A flask platform swirls on three upright crankshafts with a 9.5 mm throw, at up to 500 rpm. Each shaft needs a weight opposite its crank pin.

- To balance: 13 kg of moving parts plus half of a 16 kg load, shared by three shafts: 21 × 9.5 / 3, or about 66 kg mm each.
- Shaft end: 16.97 mm across, with a flat 7 mm from the axis on the pin's side. An M6 bolt in its end clamps whatever is stacked on it against a 24 mm ring above.
- The shafts stand 190.5 mm apart in a triangle and turn in step. Their weights run at the same height and must not touch.
- The drive belt runs just below, so the weight should be low in height.
- Dry machine bay, some condensation.
- 1,800 pieces a year.

What counts is mass times distance, so the weight reaches as far out as its neighbours allow. Half the shaft spacing is 95.3 mm; I use a radius of 93, which leaves 4.9 mm between two weights when their rounded tips point at each other.

A half disc of that radius in 15.88 mm steel plate gives 2/3 × 93³ × 15.88 × 7.85e-6 = 66.8 kg mm. The hub on the pin's side takes back 0.9, which leaves the 66 asked for. Aluminium would have to be 46 mm thick.

The 44 mm round hub closes the metal round the shaft, which a plain half disc would leave open on one side. The hole has a flat, so the weight can only sit opposite the pin.

It is laser-cut, tumbled and zinc plated. The hole is about 0.1 mm loose all round. That is harmless. Off centre, 1.8 kg × 0.1 mm is 0.2 kg mm in 66. The play at the flat matters more: the weight can sit up to 2.7° askew, which puts 66 × sin 2.7°, or about 3 kg mm, sideways. An empty or a full platform is already 8 × 9.5 / 3, or 25 kg mm, out of balance at each shaft. The end bolt clamps the plate, so it stays where it was set.

The model, in build123d:

```python
"""Counterweight."""

from build123d import *

TAIL_D = 17
FLAT = 7
WEIGHT_R = 93
WEIGHT_HUB = 22
WEIGHT_T = 15.88

with BuildPart() as weight:
    with BuildSketch() as outline:
        Circle(WEIGHT_R)
        split(bisect_by=Plane.XZ, keep=Keep.BOTTOM)
        Circle(WEIGHT_HUB)
        fillet(outline.vertices().filter_by(lambda v: abs(v.Y) < 0.01), 6)
    extrude(amount=WEIGHT_T)
    with BuildSketch():
        Circle(TAIL_D / 2 + 0.1)
        split(bisect_by=Plane.XZ.offset(FLAT + 0.1), keep=Keep.BOTTOM)
    extrude(amount=WEIGHT_T, mode=Mode.SUBTRACT)

result = weight.part
```
